This is the body of an oil damper that brakes a prosthetic knee. Heights are along its axis from the lower pivot.

A piston sealed for a 25 mm bore works between 50 and 93.5 mm. A gland with an M27 × 1 thread closes the top, its shoulder at 110 mm; a foot with the same thread closes the bottom at 13.5 mm. Under the working chamber, a sprung 25 mm piston holds reserve oil and needs room up to 44 mm.

Two rotary valve sleeves, 10 mm outside, stand 25 mm behind the axis and 8.5 mm to each side, from 45 to 57.5 mm. They are fed at 50 mm and drain downward, one for each side of the piston. Each side also needs a ball check valve and a ball relief valve.

Pressure reaches 130 bar under the piston and 53 bar above; test at 200 bar. A plate for the valves' motors lies on top at 67 mm, held by two M2 screws on the midline, 21.3 and 29.7 mm behind the axis. A cover 32.3 mm wide inside slips over everything above 57 mm; an M2.5 screw on each side holds it, at 61 mm and 18.3 mm behind the axis. Yearly need: 1,500.

Barrel and valve block are one piece of 7075-T6, so no joint between them has to hold 130 bar. It is milled, bored from both ends and hard anodised against wear.

The barrel is 30 mm outside. At the test pressure its plain wall has 20 × 25 / (2 × 2.5) = 100 MPa, and 20 × 25.8 / (2 × 2.1) = 123 MPa where a recess at the crescent port thins it to 2.1 mm. A 4 mm floor parts the chamber from the reserve oil; as a clamped disc it has 0.75 × 20 × (12.5 / 4)² = 146 MPa.

The threads' 26 mm core is wider than the bore, and a cone follows, so seals slide past them uncut. The piston's seal also crosses the crescent port on its way in, and that port's edges could nick it if they lay in the bore's wall. The seal is squeezed by 0.3 mm in the bore and can spread no farther than that, so a recess all round the bore holds the edges 0.4 mm back. The recess's ends slope at 30°, and the seal slides out of it uncut. It runs from 92.8 to 97.2 mm: the seal works below it, up to 92.1 mm, and the gland's O-ring sits above it, from 97.7 mm.

Oil runs in eight straight 3.3 mm galleries, drilled from outside and tapped M4 for plugs. A crescent port just under the gland leads the upper chamber's oil into a riser beside the barrel, and down to its valve. The block is 32 mm wide, inside the cover, and steps down behind the sleeves, where the check valves are screwed in from above.

CAD program (CadQuery, mm):

```python
"""Cylinder."""

import math
import cadquery as cq

SIDES = (-1, 1)
UP = (0, 0, 1)
DOWN = (0, 0, -1)
FORE = (-1, 0, 0)
PITCH = {1.6: 0.35, 2: 0.4, 2.5: 0.45, 3: 0.5, 4: 0.7, 5: 0.8, 6: 1, 8: 1.25}  # ISO coarse threads
FINE = 1  # pitch of the M27 threads


def tan(degrees):
    return math.tan(math.radians(degrees))


BORE = 25
BARREL_D = 30
END_THREAD = 27
END_THREAD_L = 7.5
END_RUNOUT = 1.6
CYLINDER_Z0 = 13.5
RESERVOIR_ROOF = 44
CHAMBER_FLOOR = 48
CYLINDER_Z1 = 110
BLOCK_W, BLOCK_X0, BLOCK_STEP_X, BLOCK_X1, BLOCK_Z0, BLOCK_STEP_Z, BLOCK_Z1 = 32, 14, 32.5, 43, 36, 60.5, 67
BLOCK_TAPER_X, BLOCK_END_W = 33.5, 26
VALVE_X, VALVE_Y, CHECK_X, DRAIN_X, RISER_X, RISER_R = 25, 8.5, 36, 31, 15, 3.5
RETURN_Z, FEED_Z, SPILL_Z, SPILL_X = 42, 50, 56.5, 16  # galleries at reservoir pressure, at chamber pressure, and from the riser to its relief valve
TOP_PORT_Z, TOP_PORT_H, TOP_PORT_D, TOP_PORT_OUT = 93.5, 3, 16, 9.4  # crescent from the rod side to the riser
TOP_PORT_RECESS = 0.4  # depth of a recess round the bore, which holds the port's edges off the piston's seal as it goes in
SLEEVE_D = 10
SLEEVE_Z0 = 45
SPOOL_Z1 = 65
VALVE_WELL_D = 12.6
VALVE_MOUTH_D = 11
CHECK_SEAT_D = 3
CHECK_SEAT_Z = 45
RELIEF_BALL = 3
RELIEF_BALL_X = 20.3
RELIEF_VALVES = [(FEED_Z, 1.6, BORE / 2 - 1.5), (SPILL_Z, 2.5, SPILL_X - 0.5)]  # height, seat and its inner end: the piston side opens at 130 bar (6.4 kN), the rod side at 53 bar (2.2 kN)
PLUG, CHECK_SCREW, RELIEF_SCREW = 4, 6, 5  # set screws as long as they are thick
PLATE_SCREWS = (21.3, 29.7)
HOOD_SCREW = (18.3, 61)


def tip(d):
    """Length of a 118 degree drill point."""
    return d / 2 / tan(59)


def ball_height(ball, hole):
    """How far a ball's centre stands from the edge of the hole that it lies in."""
    return math.sqrt(ball**2 - hole**2) / 2


def rod(d, z0, z1, at=(0, 0)):
    return cq.Workplane("XY", origin=(*at, z0)).circle(d / 2).extrude(z1 - z0)


def turned(*corners):
    """A solid of revolution about Z, through corners (radius, height)."""
    return cq.Workplane("XZ").polyline(corners).close().revolve(360, (0, 0, 0), (0, 1, 0))


def drilled(at, along, d, depth, tap=0, thread=0):
    """The room that a drilling leaves, `depth` deep to the drill's tip, and tapped `thread` deep if it has a `tap`; its thread is plain, at the major diameter."""
    r, over = d / 2, 0.6
    mouth = [(tap / 2, over), (tap / 2, -thread), (r, -thread)] if tap else [(r, over)]
    room = turned((0, over), *mouth, (r, tip(d) - depth), (0, -depth))
    return room.val().moved(cq.Location(cq.Plane(at, normal=-cq.Vector(along))))


def tapped(at, along, size, thread, depth=None):
    core = round(size - PITCH[size] + 0.01, 1) if size > 3 else round(size - PITCH[size], 2)
    return drilled(at, along, core, depth or round(thread + 2 * PITCH[size] + 0.3 * core, 1), size, thread)


GALLERIES = [tapped(at, along, PLUG, PLUG + 4.5, depth) for at, along, depth in (
    ((BLOCK_X1, -VALVE_Y, FEED_Z), FORE, BLOCK_X1 - 5),  # piston side to flexion valve
    ((BLOCK_X1, VALVE_Y, FEED_Z), FORE, BLOCK_X1 - RISER_X + 1.4),  # riser to extension valve
    ((BLOCK_X1, -VALVE_Y, RETURN_Z), FORE, BLOCK_X1 - 5),  # flexion valve to reservoir
    ((BLOCK_X1, VALVE_Y, RETURN_Z), FORE, BLOCK_X1 - VALVE_X + 1),  # from the extension valve
    ((DRAIN_X, BLOCK_W / 2, RETURN_Z), (0, -1, 0), BLOCK_W / 2 + VALVE_Y + 1.4),  # joins the two returns
    ((RISER_X, VALVE_Y, BLOCK_Z0), UP, 38.5),  # riser, lower half
    ((RISER_X, VALVE_Y, CYLINDER_Z1), DOWN, 38.5),  # riser, upper half
    ((SPILL_X, BLOCK_W / 2, SPILL_Z), (0, -1, 0), BLOCK_W / 2 + 2.5),  # riser to its relief valve
)]
FILL_HOLE = tapped((DRAIN_X, 0, BLOCK_Z0), UP, PLUG, PLUG + 4.5, SPILL_Z - BLOCK_Z0)  # also drains both relief valves
VALVE_DRAINS = [drilled((VALVE_X, s * VALVE_Y, SLEEVE_Z0), DOWN, 5, 6) for s in SIDES]
CHECK_HOLES = [tapped((CHECK_X, s * VALVE_Y, BLOCK_STEP_Z), DOWN, CHECK_SCREW, CHECK_SCREW + 1.6, BLOCK_STEP_Z - CHECK_SEAT_Z + tip(CHECK_SEAT_D)) for s in SIDES]
CHECK_SEATS = [drilled((CHECK_X, s * VALVE_Y, BLOCK_STEP_Z), DOWN, CHECK_SEAT_D, BLOCK_STEP_Z - RETURN_Z + 0.7) for s in SIDES]
RELIEF_HOLES = [tapped((BLOCK_X1, 0, z), FORE, RELIEF_SCREW, RELIEF_SCREW + 2, BLOCK_X1 - RELIEF_BALL_X + ball_height(RELIEF_BALL, seat) + tip(seat)) for z, seat, _ in RELIEF_VALVES]
RELIEF_SEATS = [drilled((RELIEF_BALL_X, 0, z), FORE, seat, RELIEF_BALL_X - end) for z, seat, end in RELIEF_VALVES]
PLATE_HOLES = [tapped((x, 0, BLOCK_Z1), DOWN, 2, 3.6) for x in PLATE_SCREWS]
HOOD_HOLES = [tapped((HOOD_SCREW[0], s * BLOCK_W / 2, HOOD_SCREW[1]), (0, -s, 0), 2.5, 4.5) for s in SIDES]

# valve block
half = [(0, BARREL_D / 2), (BLOCK_X0, BLOCK_W / 2), (BLOCK_TAPER_X, BLOCK_W / 2), (BLOCK_X1, BLOCK_END_W / 2)]
valve_block = (
    cq.Workplane("XY", origin=(0, 0, BLOCK_Z0))
    .polyline([(x, -y) for x, y in half] + half[::-1])
    .close()
    .extrude(BLOCK_Z1 - BLOCK_Z0)
    .edges("|Z and >X")
    .fillet(2)
)
step = cq.Workplane("XY", origin=(BLOCK_STEP_X, -20, BLOCK_STEP_Z)).box(60 - BLOCK_STEP_X, 40, BLOCK_Z1 - BLOCK_STEP_Z, centered=False)

# the barrel's wall runs tangentially round the riser
riser_angle = math.atan2(VALVE_Y, RISER_X)
spread = math.acos((BARREL_D / 2 - RISER_R) / math.hypot(RISER_X, VALVE_Y))


def on_barrel(angle):
    return BARREL_D / 2 * math.cos(angle), BARREL_D / 2 * math.sin(angle)


def on_riser(angle):
    return RISER_X + RISER_R * math.cos(angle), VALVE_Y + RISER_R * math.sin(angle)


riser_wall = (
    cq.Workplane("XY", origin=(0, 0, BLOCK_Z1))
    .moveTo(*on_barrel(riser_angle - spread))
    .lineTo(*on_riser(riser_angle - spread))
    .threePointArc(on_riser(riser_angle), on_riser(riser_angle + spread))
    .lineTo(*on_barrel(riser_angle + spread))
    .threePointArc(on_barrel(riser_angle + math.pi), on_barrel(riser_angle - spread))
    .close()
    .extrude(CYLINDER_Z1 - BLOCK_Z1)
)

cylinder = (
    rod(BARREL_D, CYLINDER_Z0, CYLINDER_Z1)
    .union(valve_block.cut(step))
    .union(riser_wall)
    .cut(rod(BORE, CYLINDER_Z0, RESERVOIR_ROOF))
    .cut(rod(BORE, CHAMBER_FLOOR, CYLINDER_Z1))
)

for mouth, inward in ((CYLINDER_Z0, 1), (CYLINDER_Z1, -1)):  # thread, run-out and a lead-in for the seals
    core, runout = (END_THREAD - FINE) / 2, END_THREAD_L + END_RUNOUT
    cone = runout + (core - BORE / 2) / tan(30)
    steps = [(0, 0), (END_THREAD / 2, 0), (END_THREAD / 2, END_THREAD_L), (core, END_THREAD_L), (core, runout), (BORE / 2, cone), (0, cone)]
    cylinder = cylinder.cut(turned(*[(r, mouth + inward * depth) for r, depth in steps]))

low, high, wide = TOP_PORT_Z, TOP_PORT_Z + TOP_PORT_H, BORE / 2 + TOP_PORT_RECESS
slope = TOP_PORT_RECESS / tan(30)  # the recess's ends lead the seal back into the bore
cylinder = cylinder.cut(turned((0, low - slope), (BORE / 2, low - slope), (wide, low), (wide, high), (BORE / 2, high + slope), (0, high + slope)))
top_port_centre = (TOP_PORT_OUT * math.cos(riser_angle), TOP_PORT_OUT * math.sin(riser_angle))
cylinder = cylinder.cut(rod(TOP_PORT_D, low, high, top_port_centre))

for s in SIDES:
    cylinder = cylinder.cut(rod(VALVE_WELL_D, SPOOL_Z1, BLOCK_Z1, (VALVE_X, s * VALVE_Y)))
cylinder = (
    cylinder.copyWorkplane(cq.Workplane("XY", origin=(0, 0, SPOOL_Z1)))
    .pushPoints([(VALVE_X, s * VALVE_Y) for s in SIDES])
    .cskHole(SLEEVE_D, VALVE_MOUTH_D, 60, depth=SPOOL_Z1 - SLEEVE_Z0)
)

for hole in (*VALVE_DRAINS, *CHECK_HOLES, *RELIEF_HOLES, FILL_HOLE, *PLATE_HOLES, *HOOD_HOLES, *GALLERIES, *CHECK_SEATS, *RELIEF_SEATS):
    cylinder = cylinder.cut(hole)

result = cylinder
```
